Design the upright that frames the front of a doll's desk at each edge and carries one pivot of its drop-down table; 600 a year cover both hands. Datum: the desk's centre plane, front plane and floor. The case is 58 mm to its outer face, and drawers reaching 52.2 mm must pass inside the upright. The case wall's front edge, to which it is glued, lies 4 mm behind the front plane. The desk's top rests at 161 mm. The pivot is a steel pin, 1.5 mm in diameter and 12 mm long, with its axis 2 mm behind the front plane and 88 mm up. The table's end is 0.5 mm away from the upright, and at least 7 mm of pin must enter it. The pin may carry 17 N crosswise.

A cherry strip 5.5 mm wide, 4 mm thick and 161 mm long covers the wall's edge and leaves 0.3 mm beside the drawers. It is sawn to length, drilled in a jig and painted black.

The pin's seat is a blind hole of 1.55 mm, 4 mm deep, which gives 0.05 mm for glue. It leaves 1.5 mm of wood outside, so nothing shows, and 7.5 mm of pin for the table.

The seat is short for its load. If 17 N acts halfway along the pin's length in the table, it pries with 17 x 6.25 = 106 N mm about the middle of the seat, and the pressure peaks near 29 MPa. Cherry bears about 49 MPa along the grain, so the grain runs upright, in line with the load. A test should confirm it.

The hole lies in the middle of the thickness, so the same piece turned round serves the other hand.

The part in CadQuery (millimetres):

```python
"""Stile. The left one; turned round, it is the right one."""

import cadquery as cq

STILE_W = 5.5
STILE_T = 4
DIVIDER_T = 2
TIER_H, FALL_TIER_H, TOP_TIER_H = 20, 63, 15
TIERS = 3
PLINTH_H = 13
TIER_Z = [PLINTH_H + DIVIDER_T + i * (TIER_H + DIVIDER_T) for i in range(TIERS)]
FALL_Z = TIER_Z[-1] + TIER_H + DIVIDER_T
TOP_TIER_Z = FALL_Z + FALL_TIER_H + DIVIDER_T
CASE_H = TOP_TIER_Z + TOP_TIER_H
HEEL = 7
PIVOT_Y, PIVOT_Z = STILE_T / 2, FALL_Z + HEEL
PIN_SEAT_D, PIN_SEAT_DEPTH = 1.55, 4  # the ISO 2338 pin is glued into the stile


def board(width, depth, height):
    """A plain board, with its origin in the middle of its lower front edge."""
    return cq.Workplane("XY").box(width, depth, height, centered=(True, False, False))


result = (
    board(STILE_W, STILE_T, CASE_H)
    .faces(">X")
    .workplane(origin=(0, PIVOT_Y, PIVOT_Z))
    .hole(PIN_SEAT_D, PIN_SEAT_DEPTH)
)
```
